- Last-resort end stop for a 22 kg carriage that runs at up to 1 m/s. A hydraulic buffer acts first; the drive can still push with 600 N, shared by two stops.
- Datum: top of the beam, on the rail's centre line, at the inner face of the end plate.
- The carriage must stop with its end 40 mm from the end plate. It strikes with a 9 mm high edge, 34 to 43 mm above the beam.
- A grease nipple, 6 mm across, stands 3 mm ahead of that edge, 26 mm above the beam. It must not be hit.
- The rail ends 42 mm from the end plate. Its seat, a 23.6 mm wide groove, runs on under the stop; the beam is 45 mm wide.
- A steel bar in the beam, 6 mm below its top, has M6 threads 24 and 9 mm from the end plate.
- A cover's underside lies 53 mm above the beam; people step on it.
- Needed: 240 a year.

A block that fills the space between end plate and carriage is the simplest stop: 40 mm long, 38 mm wide, so it bridges the rail groove with about 7 mm of bearing on each side. It is milled from 6061 bar.

Its height is 52 mm, more than the strike needs. That leaves 1 mm under the cover, so a corner pressed down by a foot lands on the block.

Two M6 screws go down into the bar. Their heads sit in 11 mm counterbores at 38 mm height, so a 50 mm screw passes the 6 mm of beam and fills the 6 mm of thread. At the height of the strike, 10.5 mm of metal stands in front of the nearer counterbore.

A recess 10 mm across and 6 mm deep takes the nipple with 3 mm to spare in depth. Between it and the nearer screw hole 6.7 mm remains.

CAD program (build123d, mm):

```python
"""Stop block. The origin is the middle of its underside, on top of the beam and 20 mm from the end plate, which lies towards +X."""

from dataclasses import dataclass
from build123d import *

PITCH = {2: 0.4, 2.5: 0.45, 3: 0.5, 4: 0.7, 5: 0.8, 6: 1, 8: 1, 12: 1.5, 14: 1.5, 16: 1.5, 20: 1.5}  # M8 and over are fine threads
CLEARANCE = {2.5: 2.9, 3: 3.4, 4: 4.5, 5: 5.5, 6: 6.6}  # ISO 273 medium
EDGE_BREAK = 0.3  # on cut edges that a hand meets
FOOT_T = 6
BEAM_H = 90
BEAM_TOP = FOOT_T + BEAM_H
COVER_Z = 153
COVER_T = 4  # bears a step of 1000 N
RAIL_H = 22
RAIL_SEAT = 2
NIPPLE_D, NIPPLE_L, NIPPLE_Z = 6, 6, RAIL_H + 6
STOP_L, STOP_W, STOP_SEAT, STOP_SCREW_XS = 40, 38, 38, (-4, 11)
STOP_H = COVER_Z - COVER_T - 1 - BEAM_TOP
DOWN = (Align.CENTER, Align.CENTER, Align.MAX)
X, Y, Z = Vector(1, 0, 0), Vector(0, 1, 0), Vector(0, 0, 1)


def at(x=0, y=0, z=0, out=Z, along=None):
    """A place on a face, its z pointing out of the face."""
    return Plane((x, y, z), x_dir=along or (Y if abs(out.X) > 0.9 else X), z_dir=out).location


@dataclass
class Holes:
    """A pattern of like holes. thread: the depth tapped; head: a counterbore's diameter and depth; sink: a countersink's diameter; slot: length added along x."""

    places: list
    d: float
    depth: float
    thread: float = 0
    head: tuple = ()
    sink: float = 0
    reamed: bool = False
    blind: bool = False
    slot: float = 0


def clear(places, size, depth, **more):
    return Holes(places, CLEARANCE[size], depth, **more)


def drill(patterns):
    for h in patterns.values():
        if h.slot:
            extrude(slots(h.places, h.slot, h.d), -h.depth, mode=Mode.SUBTRACT)
            continue
        with Locations(*h.places):
            if h.thread:
                Cylinder(h.d / 2, h.thread, align=DOWN, mode=Mode.SUBTRACT)
            if h.depth > h.thread:
                Cylinder((h.d - PITCH[h.d] if h.thread else h.d) / 2, h.depth, align=DOWN, mode=Mode.SUBTRACT)
            if h.head:
                Cylinder(h.head[0] / 2, h.head[1], align=DOWN, mode=Mode.SUBTRACT)
            if h.sink:
                Cone(1, h.sink / 2, h.sink / 2 - 1, align=DOWN, mode=Mode.SUBTRACT)


def outline(points, plane=Plane.XY):
    """A sketch through corners (u, v) or (u, v, radius)."""
    with BuildSketch(plane) as sketch:
        with BuildLine():
            Polyline(*[p[:2] for p in points], close=True)
        make_face()
        for p in points:
            if len(p) > 2:
                fillet(sketch.vertices().sort_by_distance((*p[:2], 0))[0], p[2])
    return sketch.sketch


def slots(places, run, width):
    with BuildSketch(*map(Plane, places)) as sketch:
        SlotCenterToCenter(run, width)
    return sketch.sketch


def oblong(length, width, *radius):
    return [(x * length / 2, y * width / 2, *radius) for x, y in ((-1, -1), (1, -1), (1, 1), (-1, 1))]


STOP_OUTLINE = oblong(STOP_L, STOP_W)
STOP_HOLES = {
    "screws": clear([at(x, 0, STOP_H) for x in STOP_SCREW_XS], 6, STOP_H, head=(11, STOP_H - STOP_SEAT)),
    "nipple": Holes([at(-STOP_L / 2, 0, NIPPLE_Z - RAIL_SEAT, -X)], NIPPLE_D + 4, NIPPLE_L, blind=True),
}
points = STOP_OUTLINE
thickness = STOP_H
holes = STOP_HOLES
broken = False

with BuildPart() as part:
    extrude(outline(points), thickness, dir=Z)
    if broken:
        chamfer(part.edges().filter_by(Plane.XY), EDGE_BREAK)
    drill(holes)

result = part.part
```
